Inside a robot's 2.4 kg head, one part must tie everything to the tilt joint; 1,500 a year. Origin: on the face, 10 below the screen's middle, x sideways, y up, z forward, in mm.

- Tilt ears: flat tops at y = -3, M3 screws at x = ±68, z = -131 and -169. Their x varies by 1. They pass 3 N m.
- Display carrier: back at z = -10.9, M3 studs at x = ±36 and ±92, y = 14.
- Speakers: backs at x = ±130, M3 screws at y = -24, z = -71 and -149.
- Computer board, 160 x 72, above: standoffs for 4.2 holes at x = ±76, z = -26 and -90, and at (-5, -26).
- Lower cover, M3 from below: (±92, -66), (±105, -168).
- Rear shell, M3 from behind: x = ±7.5, y = 13.5, at z = -247.
- A cable rises near x = 0, z = -150.

The shell's inside half width is 140 at z = -174 and 74 at z = -236.

The neighbours lie on six sides, so I fold one sheet to meet them all and save a set of brackets. The deck lies flat on the tilt ears, with its top at y = 0. A front flange turns up to the display carrier, two side flanges turn down to the speakers, and a narrow tongue runs back and up to the shell's two screws.

It is 3.04 mm 5052 aluminium, laser-cut and bent. This alloy takes the inner bend radius of one thickness. The head's weight loads the tilt drive, which speaks against steel.

Ten holes take clinched M3 nuts, for speakers, lower cover and shell, because nobody can hold a loose nut in there. The ears' screws get slots 5.8 mm long, so the deck accepts the width at which the ears stand.

A 54 x 80 mm window lets the cable through. A larger one under the board and two at the sides save weight. The outline tapers to 114 mm half width at the back, inside the shell.

The model, in build123d:

```python
"""Head deck."""

from functools import cache
from build123d import *

SCREEN_AT, SCREEN_LEAN, SCREEN_Y = (0, -122, 984), 20, 10
GRILLE_Y = -48
CROWN_SCREWS, CROWN_SEAT_Z, CROWN_SEAT_W = ((7.5, 13.5), (-7.5, 13.5)), (-250.5, -247), 30  # at the back of the head
TILT_Z = 880
PLATE = 3.04
ALU = 1.9
M3 = 3.4
CLINCH = {3: (4.2, 6.3, 1.5)}  # self-clinching nuts: hole, body and height
STANDOFF_D = 4.2
BOARD_EDGE = 4  # from a board's edges to its holes
EAR_X = 52
HEAD_PLACE = Location(SCREEN_AT, (90 - SCREEN_LEAN, 0, 0)) * Pos(0, -SCREEN_Y, 0)
_, AXIS_Y, AXIS_Z = (HEAD_PLACE.inverse() * Pos(0, 0, TILT_Z)).position  # the tilt axis in the head
CARRIER_Z = -9
CARRIER_BACK = CARRIER_Z - ALU
CARRIER_STUDS = tuple((x, 14) for x in (-92, -36, 36, 92))
EAR_SCREWS = tuple((x, AXIS_Z + z) for x in (EAR_X + 16, -EAR_X - 16) for z in (-19, 19))
CHIN_CUPS = ((-92, -66), (92, -66), (-105, -168), (105, -168))
SPEAKER_X = 130
SPEAKER_Y = GRILLE_Y / 2
SPEAKER_Z = -110
SPEAKER_EARS = 39
COMPUTER_BOARD = (160, 72)
COMPUTER_Z = -58
X = Vector(1, 0, 0)
Z = Vector(0, 0, 1)
CUT = Mode.SUBTRACT


def corners(x, y):
    return [(x, y), (x, -y), (-x, -y), (-x, y)]


def pair(x, *rest):
    return [(x, *rest), (-x, *rest)]


def board_holes(size):
    return corners(size[0] / 2 - BOARD_EDGE, size[1] / 2 - BOARD_EDGE)


COMPUTER_HOLES = board_holes(COMPUTER_BOARD) + [(-5, BOARD_EDGE - COMPUTER_BOARD[1] / 2)]  # the fifth takes the push when a plug goes into the board


def holes(points, d, depth, plane=Plane.XY):
    """Holes from a plane along its normal."""
    with Locations([plane.location * Pos(*p) for p in points]):
        Cylinder(d / 2, depth, align=(Align.CENTER, Align.CENTER, Align.MIN), mode=CUT)


def folded(middle, t, span, plane=Plane.XZ):
    """A strip of sheet along the corners of its middle line, reaching over span along the plane's normal."""
    with BuildSketch(plane.offset(span[0])) as side:
        with BuildLine():
            FilletPolyline(*middle, radius=1.5 * t)
        trace(line_width=t)
    extrude(side.sketch, span[1] - span[0], dir=plane.z_dir)


def windows(points, size, t, plane=Plane.XY, radius=8):
    """Rounded openings through a sheet."""
    with BuildSketch(plane) as cutouts:
        with Locations(points):
            RectangleRounded(*size, radius)
    extrude(cutouts.sketch, t, dir=plane.z_dir, mode=CUT)


@cache
def make_head_deck():
    top, x, z = Plane.XZ, SPEAKER_X - PLATE / 2, CARRIER_BACK - PLATE / 2
    side, tail = SPEAKER_X - 9, CROWN_SEAT_Z[1] + PLATE / 2
    with BuildPart() as deck:
        with BuildSketch(top) as outline:
            edge = [(side, z - 8), (side, -163), (114, -185)]
            Polygon(*edge[::-1], *((-a, b) for a, b in edge), align=None)
            fillet(outline.vertices(), 5)
        extrude(amount=PLATE)
        folded([(-x, SPEAKER_Y - 10), (-x, -PLATE / 2), (x, -PLATE / 2), (x, SPEAKER_Y - 10)], PLATE, (SPEAKER_Z - 46, SPEAKER_Z + 46), Plane.XY)
        folded([(-PLATE / 2, -180), (-PLATE / 2, tail), (19.5, tail)], PLATE, (1 - CROWN_SEAT_W / 2, CROWN_SEAT_W / 2 - 1), Plane.YZ)
        folded([(-PLATE / 2, z - 20), (-PLATE / 2, z), (22, z)], PLATE, (-100, 100), Plane.YZ)
        windows([(0, -134)], (54, 80), PLATE, top, 5)
        windows([(0, COMPUTER_Z)], (126, 48), PLATE, top)
        windows(pair(88, -110), (44, 24), PLATE, top)
        holes([(a, COMPUTER_Z - b) for a, b in COMPUTER_HOLES], STANDOFF_D, PLATE, top)
        with BuildSketch(top), Locations(EAR_SCREWS):  # slots along x, since the ears' x varies
            SlotOverall(M3 + 2.4, M3)
        extrude(amount=PLATE, mode=CUT)
        holes(CROWN_SCREWS, CLINCH[3][0], PLATE, Plane.XY.offset(CROWN_SEAT_Z[1]))
        holes(CARRIER_STUDS, M3, PLATE, Plane.XY.offset(CARRIER_BACK - PLATE))
        holes(CHIN_CUPS, CLINCH[3][0], PLATE, top)
        across = Plane((-SPEAKER_X, SPEAKER_Y, SPEAKER_Z), -Z, X)
        holes(pair(SPEAKER_EARS, 0), CLINCH[3][0], 2 * SPEAKER_X, across)
    return deck.part


result = make_head_deck()
```
